Between a drone's anticlockwise propeller and its motor seat goes a block that houses two release pins, 200 a year. Datum is the centre of its underside, x along the blade: the seat's two round-ended lugs, 10 x 3.3 mm and 6.5 mm high, enter from below at (0.6, 7.85) and (-0.6, -7.85). Each lug has a 4.5 mm eye in which its pin latches, and above the eye a 2.3 mm gap that lets the pin's neck through when the pin is pressed in. The pins, 4.46 mm thick, lie along y at 3.5 mm height, from 3.8 to 23 mm out, with a 2 mm neck from 9.75 to 15.5 mm; a spring between them pushes them out, they travel 3.5 mm inward, and they mustn't fall out when the propeller is off. On top sits a flat propeller root with a 4 mm bore and two 3 mm holes at x = ±6, clamped by a cap with two M2.5 screws and a 3.94 mm spigot that reaches 1.5 mm below the root; the hub passes 22 N and 0.5 N m at 7,000 rpm.

Everything here is a fit between metal parts that has to repeat at every propeller change, so the block is milled from 6061-T6.

The lug pockets have 0.05 mm of play a side and are 6.8 mm deep, so the block rests on the seat's face and not on the lugs. They carry the torque, 32 N each at 0.5 N m. At 15 mm wide the block keeps at least 1.85 mm of wall beside them.

One 4.5 mm bore runs right through for both pins and their spring. A length of 33 mm keeps 1 mm of each pin's outer land in the bore at rest. An M2 screw from above, 11 mm out, reaches into each neck and keeps the pin captive; its head is sunk below the propeller.

The 11 mm height gives the cap screws 7 mm of M2.5 thread. A 19 mm round boss in the middle supports the propeller root round those screws, and a 4 mm hole takes the spigot that centres the blade.

CAD program (OpenSCAD, mm):

```openscad
// Black hub block.

$fn = 96;
EPS = 0.01;

SIDES = [1, -1];
HUB_HOLES = [[-6, 0], [6, 0]];  // the 12 mm pattern of flat-root propellers
HUB_EDGE = 0.3;
LUG_Y = 7.85;
LUG_SIZE = [10, 3.3];
LUG_H = 6.5;
LUG_PLAY = 0.1;
LUG_KEY = 0.6;  // the lugs stand off centre, one way on black hubs and the other on red, so a propeller of the wrong hand stays on top of them
LUG_POCKET = LUG_H + 0.3;
BLOCK_SIZE = [15, 33];
BLOCK_H = 11;
BLOCK_BOSS_D = 19;
BLOCK_CORNER = 1;
BLOCK_BLEND = 5;
PIN_BORE = 4.5;
PIN_Z = 3.5;
KEEPER_Y = 11;
KEEPER_D = 2;
KEEPER_CBORE = 5;
KEEPER_DEPTH = 2.25;
SPIGOT_D = 4;
SPIGOT_HOLE_DEPTH = 2;
CAP_SCREW_D = 2.5;
CAP_TAP_DEPTH = 7;

CENTRE = [[0, 0]];
KEEPERS = [for (side = SIDES) [0, side * KEEPER_Y]];
sense = 1;

module slot(length, width) {
    hull()
        for (side = SIDES)
            translate([side * (length - width) / 2, 0])
                circle(d = width);
}

// Cylinders at the points, between two heights.
module holes(points, d, start, end) {
    for (p = points)
        translate([p[0], p[1], start])
            cylinder(h = end - start, d = d);
}

module lug_outline(side, sense, play = 0) {
    translate([side * sense * LUG_KEY, side * LUG_Y])
        slot(LUG_SIZE[0] + play, LUG_SIZE[1] + play);
}

// A cylinder of the block's height with a chamfered top edge.
module chamfered_post(r) {
    cylinder(h = BLOCK_H - HUB_EDGE, r = r);
    translate([0, 0, BLOCK_H - HUB_EDGE])
        cylinder(h = HUB_EDGE, r1 = r, r2 = r - HUB_EDGE);
}

// Fills one corner between the bar and the boss, hollowed about the blend's centre.
module blend() {
    x = BLOCK_SIZE[0] / 2 + BLOCK_BLEND;
    y = sqrt(pow(BLOCK_BOSS_D / 2 + BLOCK_BLEND, 2) - x * x);
    difference() {
        linear_extrude(BLOCK_H)
            polygon([[0, 0], [x, y], [0, y]]);
        translate([x, y, -EPS])
            cylinder(h = BLOCK_H + 2 * EPS, r = BLOCK_BLEND);
        translate([x, y, BLOCK_H - HUB_EDGE])
            cylinder(h = HUB_EDGE + EPS, r1 = BLOCK_BLEND, r2 = BLOCK_BLEND + HUB_EDGE + EPS);
    }
}

module block() {
    hull()
        for (x = SIDES, y = SIDES)
            translate([x * (BLOCK_SIZE[0] / 2 - BLOCK_CORNER), y * (BLOCK_SIZE[1] / 2 - BLOCK_CORNER), 0])
                chamfered_post(BLOCK_CORNER);
    chamfered_post(BLOCK_BOSS_D / 2);
    for (mx = [0, 1], my = [0, 1])
        mirror([mx, 0, 0])
            mirror([0, my, 0])
                blend();
}

difference() {
    block();
    for (side = SIDES)
        translate([0, 0, -EPS])
            linear_extrude(LUG_POCKET + EPS)
                lug_outline(side, sense, LUG_PLAY);
    translate([0, 0, PIN_Z])
        rotate([90, 0, 0])
            cylinder(h = 2 * BLOCK_SIZE[1], d = PIN_BORE, center = true);
    holes(KEEPERS, KEEPER_CBORE, BLOCK_H - KEEPER_DEPTH, BLOCK_H + EPS);
    holes(KEEPERS, KEEPER_D, PIN_Z, BLOCK_H + EPS);  // M2
    holes(CENTRE, SPIGOT_D, BLOCK_H - SPIGOT_HOLE_DEPTH, BLOCK_H + EPS);
    holes(HUB_HOLES, CAP_SCREW_D - 0.45, -EPS, BLOCK_H + EPS);
    holes(HUB_HOLES, CAP_SCREW_D, BLOCK_H - CAP_TAP_DEPTH, BLOCK_H + EPS);  // M2.5
}
```
